- First reduction in a toy robot's gearbox: takes the drive round a right angle from the motor and hands it to a spur gear.
- Turns on a fixed 1.5 mm steel pin. Heights z are from the motor's axis, which crosses the pin's axis.
- Motor pinion: acetal, 8 teeth, module 0.5, 20°, tip radius 2.6, root radius 1.63; lies 4.9 to 8.9 mm from the pin's axis. The motor's 2 mm shaft ends 2.0 mm from it.
- Reduction wanted here: 2.875.
- Driven gear: acetal, 30 teeth, module 0.5, profile shift -0.35, 9.5 mm away, teeth at z = 5.3 to 7.75. Below them, down to z = 0.15, it has a part of 2.65 mm radius.
- Housing faces at z = 0 and z = 8.2.
- Motor: 11,500 rpm free; 3.3 mN·m at stall.
- Greased once, 200,000 a year.

The reduction of 2.875 from 8 teeth needs 23. I put them on the face of a disc and mould a spur pinion on its back, so one nylon part turns the corner and drives the next gear. Nylon runs well against the acetal on both sides.

The face teeth lie between 5.65 and 6.5 mm radius, from z = 1.8 to 2.8. That clears the motor pinion's root and tip by about 0.2 mm. The disc stops at 6.6 mm radius: the next gear's narrow part reaches to 9.5 - 2.65 = 6.85 mm, which leaves 0.25 mm.

The pinion has 8 teeth with a profile shift of +0.35. At stall it carries 3.3 x 2.875 / 2 = 4.7 N. Below the disc a hub only 3.2 mm across passes the end of the motor's shaft with 0.4 mm. The bore is 1.58 mm, and each end has 0.15 mm of play.

The part in FreeCAD (millimetres):

```python
"""Crown gear. Face teeth for the motor's pinion on one side, a spur pinion on the other."""

import FreeCAD as App
import Part
from FreeCAD import Vector
from math import acos, cos, degrees, pi, radians, sin, tan

DRAFT = 0.6
CASE_WALL = 1.2
CASE_DEEP = 9.4
MODULE = 0.5
PRESSURE = 20
BACKLASH = 0.08
MOTOR_TEETH = 8
CROWN_TEETH = 23
PINION_TEETH = 8
PINION_FORM = (0.35, 0.95, 1.25)
MOTOR_FORM = (0.35, 0.85, 1.1)
CROWN_R, CROWN_TIP_Z, CROWN_ROOT_Z, CROWN_BACK_Z = (5.65, 6.5), 1.8, 2.8, 3.8
GEAR_PLAY = 0.15  # at each end
GEAR_TOP = CASE_DEEP - CASE_WALL - GEAR_PLAY
PIN_D = 1.5
GEAR_HUB_D = 3.2
PIN_BORE_D = PIN_D + 0.08
UP, DOWN = Vector(0, 0, 1), Vector(0, 0, -1)


def lean(length, draft=DRAFT):
    return length * tan(radians(draft))


def polar(r, angle, z):
    return Vector(r * cos(radians(angle)), r * sin(radians(angle)), z)


def peg(at, way, d, length, draft=DRAFT):
    """A round boss or cored hole that narrows along its way."""
    if draft:
        return Part.makeCone(d / 2, d / 2 - lean(length, draft), length, at, way)
    return Part.makeCylinder(d / 2, length, at, way)


def lead_in(at, way, d, size=0.3):
    """The chamfer at the mouth of a hole."""
    return peg(at, way, d + 2 * size, size + 0.2, 45)


def both(half):
    """A symmetric section from its right half."""
    return [*half, *[(-y, z) for y, z in reversed(half)]]


def involute(angle):
    return tan(angle) - angle


def half_tooth(teeth, shift, r, backlash):
    """Half of a tooth's angle at radius r, in radians."""
    alpha, base = radians(PRESSURE), MODULE * teeth / 2 * cos(radians(PRESSURE))
    thick = MODULE * (pi / 2 + 2 * shift * tan(alpha)) - backlash
    return thick / (MODULE * teeth) + involute(alpha) - involute(acos(min(base / r, 1)))


def spur_teeth(teeth, form, z0, z1):
    """Involute teeth; the backlash comes off the wheels."""
    shift, addendum, dedendum = form
    pitch, backlash = MODULE * teeth / 2, BACKLASH * (shift < 0)
    root, tip = pitch + MODULE * (shift - dedendum), pitch + MODULE * (shift + addendum)
    base = max(pitch * cos(radians(PRESSURE)), root + 0.05)
    flank = [(r, degrees(half_tooth(teeth, shift, r, backlash))) for r in (base, (2 * base + tip) / 3, tip)]
    foot, step = flank[0][1], 360 / teeth
    edges = []
    for a in (k * step for k in range(teeth)):
        rise = [polar(r, a - half, z0) for r, half in flank]
        fall = [polar(r, a + half, z0) for r, half in reversed(flank)]
        edges += [
            Part.LineSegment(polar(root, a - foot, z0), rise[0]).toShape(),
            Part.Arc(*rise).toShape(),
            Part.LineSegment(rise[-1], fall[0]).toShape(),
            Part.Arc(*fall).toShape(),
            Part.LineSegment(fall[-1], polar(root, a + foot, z0)).toShape(),
            Part.LineSegment(polar(root, a + foot, z0), polar(root, a + step - foot, z0)).toShape(),
        ]
    return Part.Face(Part.Wire(edges)).extrude(Vector(0, 0, z1 - z0))


sections = []
for r in CROWN_R:
    level = r * MOTOR_TEETH / CROWN_TEETH  # where the pinion rolls on this radius
    slope = tan(acos(MODULE * MOTOR_TEETH / 2 * cos(radians(PRESSURE)) / level))
    half = pi * r / CROWN_TEETH - level * half_tooth(MOTOR_TEETH, MOTOR_FORM[0], level, 0) - BACKLASH / 2
    profile = both([(half + (z - level) * slope, z) for z in (CROWN_TIP_Z, CROWN_ROOT_Z)])
    points = [Vector(r, y, z) for y, z in profile]
    sections.append(Part.makePolygon(points + points[:1]))
tooth = Part.makeLoft(sections, True, True)

crown = peg(Vector(0, 0, CROWN_ROOT_Z), UP, 2 * CROWN_R[1] + 0.2, CROWN_BACK_Z - CROWN_ROOT_Z, 0)
crown = crown.multiFuse([tooth.rotated(Vector(0, 0, 0), UP, k * 360 / CROWN_TEETH) for k in range(CROWN_TEETH)])
crown = crown.fuse(spur_teeth(PINION_TEETH, PINION_FORM, CROWN_BACK_Z, GEAR_TOP))
crown = crown.fuse(peg(Vector(0, 0, CROWN_ROOT_Z), DOWN, GEAR_HUB_D, CROWN_ROOT_Z - GEAR_PLAY))
crown = crown.removeSplitter()
crown = crown.cut(peg(Vector(0, 0, 0), UP, PIN_BORE_D, CASE_DEEP, 0))
crown = crown.cut(lead_in(Vector(0, 0, GEAR_TOP), DOWN, PIN_BORE_D, 0.2))

result = crown
Part.show(result)
```
